- One on each side wall of a load bay carries a lift-out shelf for sample racks.
- Shelf: a pan 230 mm long (front to back) and 311 wide, between walls 313 apart. It must not slide fore and aft, and comes out without a tool.
- Fixing: M5 screws into posts behind the wall, 11.4 mm below the shelf's underside, 85 mm ahead of the shelf's middle and 48 behind it. Left and right walls are mirror images.
- Load: 100 N on the shelf; at worst all of it on one ledge.
- Racks stand below, so keep within 25 mm under the shelf and 25 mm of the wall.
- Spills and daily disinfectant; the shelf rubs here.
- 120 pieces a year.

Paint would soon rub through under a shelf that is lifted out for washing, so the ledge is bare 304 stainless, 1.2 mm thick, laser cut and folded.

It is an angle: a top 18 mm deep for the shelf, and a leg down the wall to 23 mm below it for the screws. With 100 N at the top's inner edge, 18 mm from the wall, the bend sees 1,800 N mm over 220 mm of length: 1,800/(220 x 1.2²/6) = 34 MPa, which is little for this steel.

At each end the top turns up into an 8 mm nose. The noses stand 231 mm apart inside, so the 230 mm shelf drops between them with 0.5 mm at each end and is lifted 8 mm to free it.

The screws lie unevenly about the middle, which would make a left and a right piece. I cut four holes instead, at 48 and 85 mm both ways. Each wall uses two, and one part serves both.

CAD program (FreeCAD, mm):

```python
"""Shelf ledge. The shelf lies on z = 0 between its two noses, and lifts out without a tool. Y points into the bay; it has the holes for both sides."""

import math

import FreeCAD as App
import Part
from FreeCAD import Vector

POST_X = (55, -78)
SHELF_T = 1.2
SHELF_DROP = 12
SHELF_X = -30
SHELF_L = 230
LEDGE_W = 18
LEDGE_NOSE = 8
CLEARANCE = {2: 2.4, 3: 3.4, 4: 4.5, 5: 5.5, 6: 6.6, 8: 9, 10: 10.5}


def flange(origin, edge, way, length, reach, thick):
    """A square bend of radius thick and its leg. It starts at origin on the sheet's inner face, runs along edge, and the leg reaches that far along way; the sheet ends toward way x edge."""
    out = way.cross(edge)

    def at(u, v):
        return origin + out * u + way * v

    s = thick * math.sqrt(0.5)
    profile = Part.Wire([
        Part.Arc(at(0, -thick), at(2 * s, thick - 2 * s), at(2 * thick, thick)).toShape(),
        Part.LineSegment(at(2 * thick, thick), at(2 * thick, reach)).toShape(),
        Part.LineSegment(at(2 * thick, reach), at(thick, reach)).toShape(),
        Part.LineSegment(at(thick, reach), at(thick, thick)).toShape(),
        Part.Arc(at(thick, thick), at(s, thick - s), at(0, 0)).toShape(),
        Part.LineSegment(at(0, 0), at(0, -thick)).toShape(),
    ])
    return Part.Face(profile).extrude(edge * length)


def both(values):
    return [way * s for s in values for way in (-1, 1)]


t = SHELF_T
x = SHELF_L / 2 + 0.5 - t
ledge = Part.makeBox(2 * x, LEDGE_W - 2 * t, t, Vector(-x, 2 * t, -t))
ledge = ledge.multiFuse([
    flange(Vector(4 - x, 2 * t, -t), Vector(1, 0, 0), Vector(0, 0, -1), 2 * x - 8, 2 * SHELF_DROP - 2 * t, t),
    flange(Vector(x, LEDGE_W, 0), Vector(0, -1, 0), Vector(0, 0, 1), LEDGE_W - 2 * t, LEDGE_NOSE, t),
    flange(Vector(-x, 2 * t, 0), Vector(0, 1, 0), Vector(0, 0, 1), LEDGE_W - 2 * t, LEDGE_NOSE, t),
]).removeSplitter()
holes = [
    Part.makeCylinder(CLEARANCE[5] / 2, t, Vector(at, 0, t / 2 - SHELF_DROP), Vector(0, 1, 0))
    for at in both([post - SHELF_X for post in POST_X])
]

result = ledge.cut(holes)
Part.show(result)
```
